A hydraulic cylinder that balances a robot's arm pivots on the back of the column. Design its rear pivot.

Everything counts from the machined face of the column's boss. Into the boss goes a bore of 40 mm, 55 deep, with a 0.5 mm chamfer at its mouth. From above, an M12 set screw with an 8.5 mm dog point reaches the bore 38 mm below the face. Outside the face sits the cylinder's eye, 53 wide, with a PTFE-lined bore of 50 mm. The cylinder pulls square to the pivot with up to 34 kN, at the eye's middle, 27 mm from the face. The eye rocks through some 30° as the arm swings. It must come off for service while the pivot stays in the column. 150 a year.

The eye overhangs, so the pin works as a cantilever: 34 kN x 27 mm = 0.92 kN m at the face. In the 40 mm section that is 146 MPa before the notch at the step. No wheel can grind that corner sharp, and from a sharp one a crack could start as the pull rises and falls with the arm. So the corner has a radius of 0.4 mm, which clears the chamfer at the bore's mouth. The notch raises the stress some 2.7 times, to about 390 MPa. Pre-hardened 42CrMo4 yields at 650 MPa in this size, and its tensile strength is 900 MPa. Even if the pull fell to nothing at each swing, the notch would see 195 MPa either way of a mean of 195; the ground steel endures some 260 MPa either way of that mean. So it carries this without heat treatment after turning.

The root is 40.05 mm, a press fit in the bore, and 54 long, so it never touches the floor. The journal is 49.95 mm and its shoulder stops against the boss. It is 54 long, which gives the 53 mm eye 1 mm of side play. Both diameters are ground; the journal must be smooth for the PTFE.

A 9 mm blind hole in the root, 38 mm from the shoulder, takes the dog point, so the pin can neither turn nor creep out. An M16 thread in the outer end holds a washer over the eye. It ends about 17 mm short of the loaded root.

CAD program (CadQuery, mm):

```python
"""Balancer pin."""

import math
import cadquery as cq

LEAD_IN = 0.5
HEAVY_PRESS = 0.05
PIN_D = 40
EYE_BORE = 50
EYE_W = 53

PIN_DEPTH = 55
LOCK_DEPTH = 38
PIN_START, JOURNAL = 1 - PIN_DEPTH, (EYE_BORE - 0.05, EYE_W + 1)
STEP_RADIUS = 0.4  # clears the 0.5 chamfer at the bore's mouth

TAP_D, TAP_PITCH, TAP_DEPTH = 16, 2, 30
LOCK_D, LOCK_HOLE_DEPTH = 9, 6


def turned(plane, origin, profile):
    """A round piece from its half section, turned about the workplane's y axis."""
    return cq.Workplane(plane, origin=origin).polyline(profile).close().revolve(360, (0, 0), (0, 1))


# root and journal; both ends have a lead-in
first, last = (PIN_D + HEAVY_PRESS) / 2, JOURNAL[0] / 2
top = JOURNAL[1]
pin = (
    cq.Workplane("XZ")
    .moveTo(0, PIN_START)
    .lineTo(first - LEAD_IN, PIN_START)
    .lineTo(first, PIN_START + LEAD_IN)
    .lineTo(first, -STEP_RADIUS)
    .tangentArcPoint((STEP_RADIUS, STEP_RADIUS))  # the inside corner between root and journal
    .lineTo(last, 0)
    .lineTo(last, top - LEAD_IN)
    .lineTo(last - LEAD_IN, top)
    .lineTo(0, top)
    .close()
    .revolve(360, (0, 0), (0, 1))
)

# tapped hole in the journal's end
r = TAP_D / 2
core, floor = r - TAP_PITCH / 2, -TAP_DEPTH - 2 * TAP_PITCH
tap = turned("XZ", (0, 0, top), [
    (0, 0),
    (r, 0),
    (r, -TAP_DEPTH),
    (core, -TAP_DEPTH),
    (core, floor),
    (0, floor - core * math.tan(math.radians(20))),
])

# blind reamed hole in the side of the root
r = LOCK_D / 2
lock = turned("XY", (0, PIN_D / 2 + 0.1, -LOCK_DEPTH), [
    (0, 0),
    (r, 0),
    (r, -LOCK_HOLE_DEPTH),
    (r - 0.15, -LOCK_HOLE_DEPTH),
    (0, -LOCK_HOLE_DEPTH - (r - 0.15) * math.tan(math.radians(31))),
])

result = pin.cut(tap).cut(lock)
```
